Needed: the first compound gear of a toy robot's track drive, 20,000 a year.

- It turns on a fixed 2 mm steel pin, between two boss faces 7.6 mm apart. Heights below are from the motor-side face.
- It is driven by an acetal motor pinion: 10 teeth, module 0.5, shifted out by 0.3, 10.5 mm away, at heights 0 to 3.6. The reduction here is 3.2.
- It drives an acetal wheel: 37 teeth, module 0.5, shifted in by 0.3, 12.25 mm away, at heights 4.7 to 7.5.
- On that wheel's shaft a pinion 7.15 mm across fills the heights below 4.7. It must not be touched.
- The motor gives up to 2.8 mN·m and 10,000 rpm. Children push the robot, so the gear is also driven backwards, with up to 16 mN·m on it.
- No lubrication in service, and it should run quietly.

Both partners are acetal, so I choose unfilled PA6: unlike plastics wear each other less when dry. The ratio and centres give a 32-tooth wheel and a 12-tooth pinion, moulded as one piece so that nothing can slip between them.

Unshifted, 12 teeth would be undercut. A shift of +0.3 just avoids that, and the wheel takes -0.3 so the centre distance stays standard. The wheel is 2.8 mm wide and stays below the neighbouring wheel. Its tips clear the neighbouring pinion by 0.3 mm.

The motor puts 2.8 × 3.2 / 3 = 3 N on the pinion's teeth, and a push 16 / 3 = 5.3 N. Over 2.8 mm of face that is about 13 MPa at most, which is light for nylon. The bore is 2.12 mm, for a free fit on the pin. A ring-shaped recess 1.4 mm deep thins the wheel and hides the gate below the running face. All teeth lie in one mould half, which keeps them concentric.

CAD program (CadQuery, mm):

```python
"""First gear."""

import math
import cadquery as cq

SHIFT, BACKLASH = 0.3, 0.09
STAGES = ((10, 32, 0.5), (12, 37, 0.5), (12, 45, 0.5), (10, 32, 0.7))  # teeth of pinion and wheel, and their module, 118 to 1
GEAR_FACE = 2.8
GEAR_LONG = 7.4
GEAR_PIN = 2
RUNNING = 0.12


def gear_face(plane, stage, pinion):
    """Involute teeth at 20 degrees. A pinion is shifted out and has a tooth on x; a wheel is shifted in and has a gap on -x."""
    teeth, module = STAGES[stage][not pinion], STAGES[stage][2]
    shift, pitch, pressure = SHIFT if pinion else -SHIFT, module * teeth / 2, math.radians(20)
    base, root, tip = pitch * math.cos(pressure), pitch + module * (shift - 1.25), pitch + module * (shift + (0.85 if pinion else 1))

    def flank(radius, centre, side):
        roll = math.acos(min(base / radius, 1))
        half = (module * (math.pi / 2 + 2 * shift * math.tan(pressure)) - BACKLASH / 2) / (2 * pitch) + math.tan(pressure) - pressure - math.tan(roll) + roll
        return radius * math.cos(centre + side * half), radius * math.sin(centre + side * half)

    start = max(root, base)
    middle = 0.55 * start + 0.45 * tip
    centres = [2 * math.pi * (k + (teeth + 1) / 2 * (not pinion)) / teeth for k in range(teeth + 1)]
    face = plane.moveTo(*flank(start, centres[0], -1))
    for centre, following in zip(centres, centres[1:]):
        face = (
            face.threePointArc(flank(middle, centre, -1), flank(tip, centre, -1))
            .lineTo(*flank(tip, centre, 1))
            .threePointArc(flank(middle, centre, 1), flank(start, centre, 1))
        )
        if root < base:
            face = face.lineTo(*flank(root, centre, 1)).lineTo(*flank(root, following, -1))
        face = face.lineTo(*flank(start, following, -1))
    return face.close()


def make_gear(stage):
    """The wheel of one stage with the pinion of the next."""
    _, teeth, module = STAGES[stage]
    wheel = gear_face(cq.Workplane("XY"), stage, False).extrude(GEAR_FACE)
    recess = cq.Workplane("XY").circle(module * teeth / 2 - 2.1).circle(2.6).extrude(GEAR_FACE / 2)
    pinion = gear_face(cq.Workplane("XY", origin=(0, 0, GEAR_FACE)), stage + 1, True).extrude(GEAR_LONG - GEAR_FACE)
    bore = cq.Workplane("XY").circle(GEAR_PIN / 2 + RUNNING / 2).extrude(GEAR_LONG)
    return wheel.cut(recess).union(pinion).cut(bore)


result = make_gear(0)
```
